- Closes the outer end of a shaft bore in a gas-filled crank housing, and keeps the bearing's outer ring in place.
- All depths count inward from the face of the housing's boss, which is 100 across.
- Bore: 68, opening to 70 over the first 3 mm.
- Bearing: outer ring 68 across, its face 13 deep. The inner ring, 47 across, turns and mustn't be touched.
- Shaft: 40 across, ends 10 deep, turns 60° at each operation.
- Threads: three M6 on an 84 mm circle, 15 deep.
- SF6 at 0.6 MPa gauge in service and 1.2 MPa at the relief point; no measurable leak.
- Outdoors, just beyond the open side of a sheet hood. 400 a year.

Gas-tightness and the grip on the bearing both depend on one spigot, so I turn spigot, seal groove and recess in a single set-up, from 6061-T6 bar. Anodising protects the outside.

The spigot is 67.9 across and reaches 13 mm in, where its tip meets the bearing's outer ring. Its 55 mm recess clears the 47 mm inner ring and leaves 10 mm beyond the shaft's end.

The groove for a 3 mm O-ring lies 4 to 8 mm deep, past the bore's taper, which eases the ring in. The ring has 2.4 mm of room, so it is squeezed by 20%.

The lid is 14 mm thick. At 1.2 MPa it bends with about 1.24 x 1.2 x 34²/14² = 9 MPa, and each screw holds 1.5 kN. The screw heads are sunk 6 mm, flush with the face, with 8 mm of metal under them.

CAD program (OpenSCAD, mm):

```openscad
// Blind cap. z = 0 is the face of the housing's boss and z points outward, so depths are negative.
// BOSS_X and BEARING_X count from the middle of the housing, to the boss's face and the bearing's inner side.

$fn = 192;

BOSS_R = 50;
BOSS_X = 90;
BEARING_X = 62;
SEAL_CAP_T = 14;
SEAL_CIRCLE = 42;
SEAL_SCREWS = 3;
CAP_GROOVE = [-8, -4];
CAP_GROOVE_D = 63.2;
SEAL_D = 55;
NJ1008 = [40, 68, 15, 47];
eps = 0.01;

// n places evenly on a bolt circle.
module bolt_circle(n, r, start = 0) {
    for (k = [0 : n - 1])
        rotate([0, 0, start + 360 * k / n])
            translate([r, 0, 0])
                children();
}

module drill(d, z0, z1) {
    translate([0, 0, z0])
        cylinder(d = d, h = z1 - z0);
}

end = BEARING_X + NJ1008[2] - BOSS_X;
bore = SEAL_D / 2;

// The section of a cap's spigot with its O-ring groove, from the tip to the rim of the flange.
function cap_spigot(rim = BOSS_R) =
    let (r = NJ1008[1] / 2 - 0.05, groove = CAP_GROOVE_D / 2)
    [
        [r - 0.5, end], [r, end + 1.5],
        [r, CAP_GROOVE[0]], [groove, CAP_GROOVE[0]],
        [groove, CAP_GROOVE[1]], [r, CAP_GROOVE[1]],
        [r, 0], [rim, 0]
    ];

inside = [[0, SEAL_CAP_T], [0, 0]];

difference() {
    rotate_extrude()
        polygon(concat(
            [[bore, end + 2], [bore + 1, end]],
            cap_spigot(),
            [[BOSS_R, SEAL_CAP_T - 1], [BOSS_R - 1, SEAL_CAP_T]],
            inside,
            [[bore, 0]]
        ));

    bolt_circle(SEAL_SCREWS, SEAL_CIRCLE, 60) {
        drill(6.6, -eps, SEAL_CAP_T + eps);
        drill(11, 8, SEAL_CAP_T + eps);
    }
}
```
